- Forearm and hand of a teaching robot's left arm. It waves and grips nothing.
- Datum: elbow axis at the inner face of the upper arm's rear cheek; y forward, z up, x outward, mm.
- It carries its own servo, 22.2 × 11.8 × 27.4, shaft to the rear, tip at y 0.6, case hanging down. The spline stands 3.6 out, into the rear cheek. Tabs: 32 long, 2.5 thick, 8.9 from the tip, holes 28 apart. The lead leaves at the top, 23 from the tip.
- The front cheek's inner face is at y 33.5; it has a 6.5 bore, 4.1 deep.
- The servo goes in after this part hangs between the cheeks.
- Above the axis, the upper arm leaves a 14.5 radius free.
- Swing: 0 to 80° outward. The servo stalls at 0.18 N m.
- 50 a year, indoors.

The servo is most of this limb, so the forearm is a cradle round it, open toward the body, with a hand below. Servo and forearm turn together; the horn stays in the upper arm.

A 6.1 mm peg in front runs in the cheek's bore with 0.4 mm play. The spline reaches 3 mm into the rear cheek, so the servo cannot simply go in sideways. I leave 3.3 mm before the front cheek and make the peg 6.8 mm long: the forearm slides forward, takes the servo from its open side and comes back.

The tabs lie on two end blocks, and one screw holds the lower one. The lead leaves by a notch at the top. The outer plate is 1.6 mm thick beside the servo.

The hand hooks inward and ends about 30 mm below the axis. At stall its tip pushes 0.18 / 0.029 = 6 N, which stresses the 3.2 mm wrist by under 2 MPa.

It is PLA, printed rear edge down, with layers along the hand's curve.

CAD program (CadQuery, mm):

```python
"""Left forearm. Origin on the elbow axis, 16.3 in front of the rear cheek's inner face; x outward, y to the rear, z up."""

import math

import cadquery as cq

WALL = 2
POCKET_PLAY = 0.3  # a side, round a servo
HORN_PLAY = 0.2  # a side, round a horn
RUN_PLAY = 0.4  # off a peg's diameter, and between a cheek and what turns in it
LEAD_IN = 0.4
PILOT_D = 1.6
SERVO_L, SERVO_W, SERVO_H = 22.2, 11.8, 27.4
SERVO_MID = (SERVO_L - SERVO_W) / 2
TAB_T = 2.5
TAB_PITCH = 28
TAB_FRONT = 8.9
TAB_BACK = TAB_FRONT + TAB_T
TAB_HOLES = (SERVO_MID - TAB_PITCH / 2, SERVO_MID + TAB_PITCH / 2)
LEAD_EXIT = 23
POCKET_L, POCKET_W = (size + 2 * POCKET_PLAY for size in (SERVO_L, SERVO_W))
HORN_TOP = 4.6
TAB_SCREW = (2, 8)
ARM_D = 40.6
ARM_FRONT_T = 3.1
RING_H = 1
RING_BORE = 6.5
ELBOW_SERVO_Y = ARM_D / 2 - HORN_TOP
ELBOW_SLIDE = 3.2  # the forearm slides forward this far while its servo goes in
FOREARM_IN, FOREARM_OUT, FOREARM_UP, FOREARM_DOWN, FOREARM_BEVEL = 6, 7.8, 11.5, 21.6, 1.2
FOREARM_FRONT_Y = ELBOW_SERVO_Y - SERVO_H - HORN_PLAY - WALL
FOREARM_BACK_Y = ELBOW_SERVO_Y - TAB_BACK + 3.6  # the tab's seat lies on a whole layer
HAND_T, HAND_TIP, HAND_TIP_T, HAND_R = 3.2, (1.2, -29.2), 1.8, 16
PEG_L = ELBOW_SLIDE + ARM_FRONT_T + RING_H / 2
WIRE_D = 1.2


def across_y(y):
    """Sketch plane at y with x to the right and z up; it extrudes toward the front."""
    return cq.Workplane("XZ", origin=(0, y, 0))


def block(x, y, z):
    """Box between two values on each axis."""
    size = [b - a for a, b in (x, y, z)]
    return cq.Workplane("XY").box(*size, centered=False).translate((x[0], y[0], z[0]))


tab_y, lead_y = ELBOW_SERVO_Y - TAB_BACK, ELBOW_SERVO_Y - LEAD_EXIT
plate_x = POCKET_W / 2

# Outer plate and servo cradle, ending in a hand that hooks inward
wrist_in, wrist_out = (FOREARM_OUT - HAND_T, -FOREARM_DOWN), (FOREARM_OUT, -FOREARM_DOWN)
tip_angle = math.radians(-40)
tip_out = (
    HAND_TIP[0] + HAND_TIP_T * math.cos(tip_angle),
    HAND_TIP[1] + HAND_TIP_T * math.sin(tip_angle),
)
forearm = (
    across_y(FOREARM_BACK_Y)
    .moveTo(*wrist_out)
    .lineTo(FOREARM_OUT, FOREARM_UP)
    .lineTo(-FOREARM_IN, FOREARM_UP)
    .lineTo(-FOREARM_IN, -FOREARM_DOWN)
    .lineTo(*wrist_in)
    .radiusArc(HAND_TIP, HAND_R)
    .lineTo(*tip_out)
    .radiusArc(wrist_out, -HAND_R)
    .close()
    .extrude(FOREARM_BACK_Y - FOREARM_FRONT_Y)
    .edges("|Y")
    .sort(lambda e: e.Center().z)[:2]
    .fillet(0.7)
)

# Bevel down the outer front edge
bevel = (
    cq.Workplane("XY", origin=(FOREARM_OUT, FOREARM_FRONT_Y, FOREARM_UP))
    .polygon(4, 2 * FOREARM_BEVEL)
    .extrude(HAND_TIP[1] - FOREARM_UP)
)
forearm = forearm.cut(bevel)
top, bottom = POCKET_W / 2, POCKET_W / 2 - POCKET_L
forearm = forearm.cut(block((-FOREARM_IN, plate_x), (FOREARM_FRONT_Y + WALL, FOREARM_BACK_Y), (bottom, top)))

# The tabs lie on the two end blocks, and the lower one takes a screw; the lead leaves by a notch
forearm = (
    forearm
    .cut(block((-FOREARM_IN, plate_x), (tab_y, FOREARM_BACK_Y), (-FOREARM_DOWN, FOREARM_UP)))
    .cut(block((-FOREARM_IN, WALL), (lead_y - 2 * WIRE_D, lead_y + 2 * WIRE_D), (top, FOREARM_UP)))
    .copyWorkplane(cq.Workplane("ZX", origin=(0, tab_y, -TAB_HOLES[1])))
    .cskHole(PILOT_D, PILOT_D + 2 * LEAD_IN, 90, depth=TAB_SCREW[1] - 1)
)

peg = (
    across_y(FOREARM_FRONT_Y)
    .circle((RING_BORE - RUN_PLAY) / 2)
    .extrude(PEG_L)
    .faces("<Y")
    .edges()
    .chamfer(LEAD_IN)
)

result = forearm.union(peg)
```
